Design the last segment of a robot's finger; all eight fingers use the same one, so 480 a year.

Origin: the joint pin, 3 mm in diameter. z points up along the finger and x to its back. The segment above is 17 mm square in section with rounded edges. It ends in a fork with a 7.8 mm slot, in which the pin is fixed. The joint bends 85° toward the palm and 14° back.

Two cords of 0.8 mm come down through that fork, 5.5 mm either side of the pin: a tendon on the palm side that closes the finger and an elastic one at the back that opens it. Both end here in crimped beads, which must be fitted from outside. The tendon pulls up to 160 N if the finger is held. The tip may reach 30 mm below the pin and touches people's hands.

Small, rounded and full of crossing holes, this piece suits sintered PA12, which needs no tool and packs many to a build.

A 7 mm tongue enters the fork with 0.4 mm each side and turns on the pin in a 3.3 mm hole. At 160 N the pin presses on it with about 160 / (3 × 7) = 8 MPa. A 2 mm groove round the tongue guides both cords past the pin.

Each cord enters a 2 mm hole and ends at a 3 mm cross bore, 15 mm below the pin, which runs from the palm side to the back, so that each bead goes in from outside. The bead's seat is the most loaded spot and has to be pull-tested at 160 N.

The body narrows from 17 to 14 mm, ends 26 mm below the pin, and has edges rounded at 5.5 mm for the hands that it touches.

The part in OpenSCAD (millimetres):

```openscad
// Fingertip.

$fn = 96;
eps = 0.01;

FINGER = 17;
FINGER_TONGUE = 7;
FINGER_PLAY = 0.4;
PIN_RUN = 3.3;  // a pin is pressed into the fork and runs in the tongue
TENDON = 5.5;
TENDON_BORE = 2;
FINGER_SWING = [-14, 35, 85];
BLUNT = 4.5;  // the back stops this far short of the joint, where it would thin to an edge
DISTAL = 19;

length = DISTAL;
tip = 14;
rounding = 5.5;
bead_z = -15;

r = FINGER / 2;
end = tip / 2;
root = TENDON - TENDON_BORE / 2 - 0.2;

// A rod along y, centred on the origin.
module rod(d, length) {
    rotate([90, 0, 0]) cylinder(d = d, h = length, center = true);
}

// A disc across the finger, with rounded rims.
module round_disc(radius) {
    rotate([90, 0, 0])
        rotate_extrude()
            intersection() {
                offset(r = rounding)
                    square([2 * (radius - rounding), FINGER - 2 * rounding], center = true);
                translate([0, -FINGER]) square(2 * FINGER);
            }
}

// Where the neighbour across a joint at the origin swings: up, and over to -x.
module sweep_room() {
    for (angle = FINGER_SWING)
        hull() {
            circle(d = FINGER + 2 * FINGER_PLAY);
            translate([-20 * sin(angle), 20 * cos(angle)])
                circle(d = FINGER + 2 * FINGER_PLAY);
        }
}

module cheek() {
    translate([0, FINGER_TONGUE / 2 + FINGER, 0])
        rotate([90, 0, 0])
            linear_extrude(FINGER) sweep_room();
    translate([r - 1.5, FINGER_TONGUE / 2, -BLUNT])
        cube([FINGER, FINGER, BLUNT]);
}

// The cords pass it in a groove.
module pulley() {
    rod(2 * root, FINGER);
    translate([-root, -r, -r - eps]) cube([2 * root, FINGER, r + eps]);
}

module cord_groove() {
    difference() {
        translate([-r - eps, -TENDON_BORE / 2, -r])
            cube([FINGER + 2 * eps, TENDON_BORE, FINGER + eps]);
        pulley();
    }
}

difference() {
    hull() {
        round_disc(r);
        translate([0, 0, -length]) round_disc(end);
    }

    for (side = [0, 1])
        mirror([0, side, 0]) cheek();

    rod(PIN_RUN, FINGER);

    cord_groove();
    for (x = [-1, 1])
        translate([x * TENDON, 0, bead_z])
            cylinder(d = TENDON_BORE, h = 1 - r - bead_z);

    // the cords' beads sit in a cross bore
    translate([0, 0, bead_z])
        rotate([0, 90, 0]) cylinder(d = 3, h = FINGER, center = true);
}
```
